- Axle for a plastic roller that guides a moving power cable.
- The roller is 108 mm long with a 12.3 mm bore, and turns on the pin at up to 200 rpm.
- It runs inside a square steel tube, 120 mm outside with 5 mm walls. Two opposite walls have 12.2 mm holes in line. Datum: halfway between them.
- Worst load: 205 N at the middle, when a cable under 145 N bends through a right angle.
- Outside each wall 20 mm is free for the pin's ends. Beyond at least one of the two walls the way is clear for 200 mm, to draw the pin.
- Rollers wear, so the pin must come out with hand tools and go back in. It must not work its way out in use.
- Dust, no lubrication.
- Four in each guide, 400 a year.

Roller bore and wall holes fix the diameter at 12 mm. That is ample: 205 N in the middle of a 115 mm span gives 5.9 N m, or 35 MPa.

Bright free-cutting rod comes at that diameter, so the lathe only faces the ends and cuts two grooves. Zinc plating keeps rust from seizing the pin in the walls or scoring the roller.

A circlip at each end holds it, and pliers take one off. The grooves are 1.1 mm wide and 11.5 mm in diameter, for a standard 12 mm clip. They begin 60.8 mm from the middle, 0.8 mm outside each wall, so the clips go on easily and the pin keeps a little end play.

The pin is 130 mm long. Beyond each groove 3.1 mm is left as a shoulder for the clip. Small chamfers help it into the second wall.

The model, in FreeCAD:

```python
"""Roller pin."""

import FreeCAD as App
import Part
from FreeCAD import Vector

GUIDE_W = 120
PIN_D = 12
PIN_GROOVE = (11.5, 1.1)
PIN_GROOVE_AT = GUIDE_W / 2 + 0.8
PIN_L = GUIDE_W + 10

pin = Part.makeCylinder(PIN_D / 2, PIN_L, Vector(0, 0, -PIN_L / 2))
pin = pin.makeChamfer(0.5, [e for e in pin.Edges if isinstance(e.Curve, Part.Circle)])

for side in (-1, 1):
    base = Vector(0, 0, side * (PIN_GROOVE_AT + PIN_GROOVE[1] / 2) - PIN_GROOVE[1] / 2)
    ring = Part.makeCylinder(PIN_GROOVE[0] / 2 + 1, PIN_GROOVE[1], base)
    ring = ring.cut(Part.makeCylinder(PIN_GROOVE[0] / 2, PIN_GROOVE[1], base))
    pin = pin.cut(ring)

result = pin
Part.show(result)
```
